In a bag sealer's arm hangs a bar that presses a silicone strip on the film. It must settle flat by itself. Datum: axis of its cross screw with the bar at its lowest; mm.

- M4 cross screw: the bar rocks on it and can rise 5 against springs.
- Arm: guides 10.4 to 10.8 apart hold the bar upright, down to 3.5 below the datum. The roof inside is 12.5 above the datum, falling to 10.7 at 99 behind it. The bar's rear tilts up toward it, by 3.8° as it lands and 1.7° when fully risen.
- Two springs, 6.6 outside, at 45 either side, stand on the bar 12 below the datum.
- Silicone strip, 204 long: head 12.9 wide, neck 9.7, slid in from the end, its face 20.5 below the datum.
- Load: 92 N at the screw, spread along the strip; it must stay straight within 0.1.
- Yearly volume 60,000.

Guides, springs and strip all fit one constant section, so the bar is an aluminium 6063-T6 extrusion. Two upright flanges, 10 mm across, run in the guides, and the springs stand between them in a 7.2 mm gap. Below, a channel 16 mm wide has a T-slot with a 10 mm mouth for the strip. Walls are 1.4 mm.

The bar is 198 mm long. With 92/204 = 0.45 N/mm and a second moment near 3,700 mm⁴, its ends bend by 0.45 × 102⁴/(8 × 69,000 × 3,700) = 0.02 mm.

Two features are milled. A slot, 9 × 4.3 mm, gives the M4 screw its 5 mm of travel. At the rear the flanges slope down by 5 mm over 45 mm. Without this, the fully risen bar would reach 4.8 + 5 + 99 × sin 1.7° = 12.7 mm there and hit the roof at 10.7 mm.

The model, in CadQuery:

```python
"""Platen."""

import cadquery as cq

PLATEN_L = 198
PLATEN_TOP = 4.8
PLATEN_FLOOR = -12
PLATEN_BOTTOM = -18.2
OVERTRAVEL, SLOT_W, RELIEF_L, RELIEF_H = 5, 4.3, 45, 5  # the platen's slot, and the slope that clears the arm's roof
WEB_W = 10
CHANNEL_W = 16
PLATEN_T = 1.4
PAD_W = 10


def symmetric(half):
    return half + [(-x, y) for x, y in reversed(half)]


def platen_section():
    slot = CHANNEL_W / 2 - PLATEN_T
    roof, lip = PLATEN_FLOOR - PLATEN_T, PLATEN_BOTTOM + PLATEN_T
    return symmetric([(WEB_W / 2 - PLATEN_T, PLATEN_FLOOR), (WEB_W / 2 - PLATEN_T, PLATEN_TOP), (WEB_W / 2, PLATEN_TOP),
                      (WEB_W / 2, PLATEN_FLOOR), (CHANNEL_W / 2, PLATEN_FLOOR), (CHANNEL_W / 2, PLATEN_BOTTOM),
                      (PAD_W / 2, PLATEN_BOTTOM), (PAD_W / 2, lip), (slot, lip), (slot, roof)])


SLOT_L = OVERTRAVEL + 4  # for the M4 pivot screw
RELIEF = [(-PLATEN_L / 2, PLATEN_TOP - RELIEF_H), (RELIEF_L - PLATEN_L / 2, PLATEN_TOP)]

platen = (
    cq.Workplane("YZ")
    .polyline(platen_section())
    .close()
    .extrude(PLATEN_L / 2, both=True)
)

# The channel's outer corners are rounder than the rest
platen = platen.edges("|X exc (<Y or >Y)").fillet(0.4)
platen = platen.edges("|X").edges("<Y or >Y").edges(">Z").fillet(0.5)
platen = platen.edges("|X").edges("<Y or >Y").edges("<Z").fillet(0.6)

pivot_slot = (
    cq.Workplane("XZ")
    .moveTo(0, -OVERTRAVEL / 2)
    .slot2D(SLOT_L, SLOT_W, 90)
    .extrude(CHANNEL_W, both=True)
)
relief = (
    cq.Workplane("XZ")
    .polyline(RELIEF + [(-PLATEN_L / 2, PLATEN_TOP)])
    .close()
    .extrude(CHANNEL_W, both=True)
)

result = platen.cut(pivot_slot).cut(relief)
```
